- Carries one side of a centrifuge's lid on a hinge rod of Ø8.
- Datum: the rod's axis (y rearward, z up) and the outer face of an upright chassis sheet (x 0, outward).
- Chassis: M5 threads at (y −3.5, z −37) and (−3.5, −77).
- On its way up it passes a slot in the housing's top: x −0.4 to 3.4, y −14.75 to 7.75, top face at z −19.
- Two lid lugs straddle it, with inner faces at x −1.5 and 4.5. Friction washers of Ø16 fill 1.5 on each side.
- At 100° the lid must stop against it: the lid's stop face then stands upright at y 7, from z −6.3 to −10.9.
- Worst load: 50 N on the open lid's edge, which gives 7.5 N·m and 25 N rearward on each side.
- Spills reach it. 4,000 a year, left and right.

Lugs 6 apart, less 1.5 of washers on each side, leave 3 mm for the arm. It is laser cut from 3 mm stainless 304 with no bends, so one part serves left and right, and cut edges need no coating that the washers would rub off.

It is 21 wide at the slot, with 0.75 of play at each end. The rear edge runs straight at y 7, where the lid's stop lands. The head is rounded about the rod, so the stop can swing past it.

At the upper screw hole the moment is 7,500 + 25 x 37 = 8,400 N·mm. On a section modulus of about 216 mm³ that is 39 MPa, far below yield. The two screws, 40 apart, share the moment as a couple of about 210 N.

The rod's hole is 8.2, the screw holes 5.5.

The model, in CadQuery:

```python
"""Hinge arm. Here the rod's axis is at y 137, z 233, and x = 0 is the middle of the arm's thickness, 1.5 out from the chassis sheet."""

import cadquery as cq

DECK = 214
HINGE_Y = 137
HINGE_Z = 233
ROD_D = 8
ARM_T, ARM_R, ARM_SCREWS = 3, 7, [(133.5, 196), (133.5, 156)]


def outline(points, thickness):
    """A plate through the points, centred on YZ; the third number rounds that corner."""
    plate = (
        cq.Workplane("YZ")
        .polyline([p[:2] for p in points])
        .close()
        .extrude(thickness / 2, both=True)
    )
    for y, z, r in points:
        plate = plate.edges("|X").edges(cq.selectors.NearestToPointSelector((0, y, z))).fillet(r)
    return plate


front, rear, low = HINGE_Y - 14, HINGE_Y + ARM_R, ARM_SCREWS[1][1] - 9

result = (
    outline(
        [
            (front, low, 3),
            (rear, low, 3),
            (rear, HINGE_Z + ARM_R, ARM_R - 0.1),
            (front + 4, HINGE_Z + ARM_R, ARM_R),
            (front, DECK, 10),
        ],
        ARM_T,
    )
    .copyWorkplane(cq.Workplane("YZ", origin=(ARM_T / 2, 0, 0)))
    .pushPoints([(HINGE_Y, HINGE_Z)])
    .hole(ROD_D + 0.2)
    .pushPoints(ARM_SCREWS)
    .hole(5.5)
)
```
